- One person tips and pulls a 28.5 kg wheeled compressor by this part.
- Heights are from the floor; depths are from a vertical plane through the tank's axis.
- It is welded to two upright tube ends, 25 × 1.5 mm, 193 mm up, 222 mm back and 250 mm apart.
- The pump's hood, up to 668 mm high and reaching 90 mm back, must lift straight up past it.
- A gauge panel is screwed to the rear of both uprights with 4.2 mm tapping screws, 209 and 259 mm up.
- Nothing may stand higher than 850 mm.
- Load: 300 N at the grip in any direction.
- The bender works with one radius per tube.
- Outdoor use, gloved hands; 20,000 a year.

A single S235 tube, 25 × 1.5 mm to match the stubs, is bent four times at 50 mm radius and powder coated after welding.

The uprights rise to 645 mm, then lean forward by 40 degrees to a grip whose centre is 753 mm up. The lean brings the hand 91 mm nearer the machine's weight and adds nothing to its depth. The grip still stays 29 mm behind the hood's path. Between its bends it has 150 mm of straight tube for the hands.

A level 300 N pull acts 560 mm above the welds, so each upright carries 84 Nm there: 137 MPa on a modulus of 614 mm³. The panel's 3.3 mm pilot holes weaken the tube just above. The net section there sees about 150 MPa, with a local peak at the hole's edge, against a yield of 235. The holes pierce only the rear wall.

The model, in CadQuery:

```python
"""Handle."""

from math import cos, radians, sin
import cadquery as cq

TUBE_D, TUBE_WALL, BEND_R = 25, 1.5, 50
FRAME_HALF = 125
FRAME_Z = 103
UPRIGHT_X = -222
SPLICE_Z = 193
KNEE_Z, HANDLE_LEAN, HANDLE_REACH = 645, 40, 141
PANEL_SCREW_PITCH = 50
SHELL_R = 118.5
TANK_Z = FRAME_Z + TUBE_D / 2 + SHELL_R

GRIP = (UPRIGHT_X + HANDLE_REACH * sin(radians(HANDLE_LEAN)), KNEE_Z + HANDLE_REACH * cos(radians(HANDLE_LEAN)))
HANDLE_PATH = [(x, side * FRAME_HALF, z) for side in (-1, 1) for x, z in [(UPRIGHT_X, SPLICE_Z), (UPRIGHT_X, KNEE_Z), GRIP][::-side]]
PANEL_SCREWS = [(y, TANK_Z + z * PANEL_SCREW_PITCH / 2) for y in (-FRAME_HALF, FRAME_HALF) for z in (-1, 1)]

path = cq.Wire.makePolygon([cq.Vector(*p) for p in HANDLE_PATH]).fillet(BEND_R)

handle = (
    cq.Workplane("XY", origin=HANDLE_PATH[0])
    .circle(TUBE_D / 2)
    .circle(TUBE_D / 2 - TUBE_WALL)
    .sweep(path)
)

screw_holes = (
    cq.Workplane("YZ", origin=(UPRIGHT_X, 0, 0))
    .pushPoints(PANEL_SCREWS)
    .circle(3.3 / 2)
    .extrude(-TUBE_D)
)

result = handle.cut(screw_holes)
```
